Cover the top of a truck's load wheel, which sticks up through the leg's top plate.

Measured from the wheel's axis, and sideways from the tyre's inner face, outward positive:
- tyre 285 diameter, 100 wide; keep at least 8 clear of it
- top plate's surface 93.9 above the axis; its opening reaches 119 to front and rear, and from -9 to +109 sideways
- a flat plate will close the outer end, at +109
- a marker lamp with an M6 stem stands at the highest point, at +20
- a person may step on it: 1,000 N

The top plate is sheet steel, and the assembly is coated afterwards. Two per truck, 600 a year.

The cover is a strip of 3 mm DC01, laser-cut and bent into an arch: easy to form, and weldable to the top plate.

Its crown is an arc of 156 outside radius about the wheel's axis, which leaves 10.5 to the tyre. At 42° each side it runs on straight down to the top plate, so only the crown needs rolling. Feet 29 wide turn outward and lie on the plate beyond the opening, where they are welded.

It is 179 wide, from -70 to +109. The outer edge is left plain for the closing plate.

Taken as a flat strip held at both ends over 251, a 1,000 N step gives 31 N m and about 114 MPa; the arch carries it with less. One hole at the crown takes the M6 lamp; it is drawn at the thread's outside 6, but is cut at 5 and tapped M6. Powder coating covers the whole assembly except this thread, which is plugged.

The part in CadQuery (millimetres):

```python
"""Mudguard. z is up from the floor, with the wheel's axis at y = 0, z = 142.5; x is outward from the lamp's hole, with the tyre's inner face at x = -20."""

import math
import cadquery as cq

T3 = 3.04
T6 = 6.35
LEG_TOP = 230
LOAD_WHEEL_D, LOAD_WHEEL_W, LOAD_WHEEL_X = 285, 100, 520

MUDGUARD_R, MUDGUARD_SLOPE, MARKER_X = 156, 42, 540
MUDGUARD_END = LOAD_WHEEL_X + LOAD_WHEEL_W + 9
BEND_R = 4


def mudguard_arch(z):
    apex = LOAD_WHEEL_D / 2 + MUDGUARD_R / math.cos(math.radians(MUDGUARD_SLOPE))
    return apex, (apex - z) / math.tan(math.radians(MUDGUARD_SLOPE))


foot = LEG_TOP + T6 + T3
apex, half = mudguard_arch(foot)
slope = math.radians(MUDGUARD_SLOPE)
bend_y, bend_z = half + BEND_R * math.tan(slope / 2), foot + BEND_R


def tangent_points(depth):
    """Where the foot's bend starts and ends and the arch starts, at a depth below the sheet's top."""
    bend, arch = BEND_R + depth, MUDGUARD_R - depth
    return (
        (bend_y, foot - depth),
        (bend_y - bend * math.sin(slope), bend_z - bend * math.cos(slope)),
        (arch * math.sin(slope), LOAD_WHEEL_D / 2 + arch * math.cos(slope)),
    )


(y1, z1), (y2, z2), (y3, z3) = tangent_points(0)
(v1, w1), (v2, w2), (v3, w3) = tangent_points(T3)

mudguard = (
    cq.Workplane("YZ", origin=(450 - MARKER_X, 0, 0))
    # top of the sheet
    .moveTo(155, foot)
    .lineTo(y1, z1)
    .tangentArcPoint((y2, z2), relative=False)
    .lineTo(y3, z3)
    .tangentArcPoint((-y3, z3), relative=False)
    .lineTo(-y2, z2)
    .tangentArcPoint((-y1, z1), relative=False)
    .lineTo(-155, foot)
    # underside
    .lineTo(-155, foot - T3)
    .lineTo(-v1, w1)
    .tangentArcPoint((-v2, w2), relative=False)
    .lineTo(-v3, w3)
    .tangentArcPoint((v3, w3), relative=False)
    .lineTo(v2, w2)
    .tangentArcPoint((v1, w1), relative=False)
    .lineTo(155, foot - T3)
    .close()
    .extrude(MUDGUARD_END - 450)
)

# the lamp's hole
lamp_hole = cq.Workplane("XY", origin=(0, 0, LOAD_WHEEL_D / 2)).circle(6 / 2).extrude(MUDGUARD_R + 1)

result = mudguard.cut(lamp_hole)
```
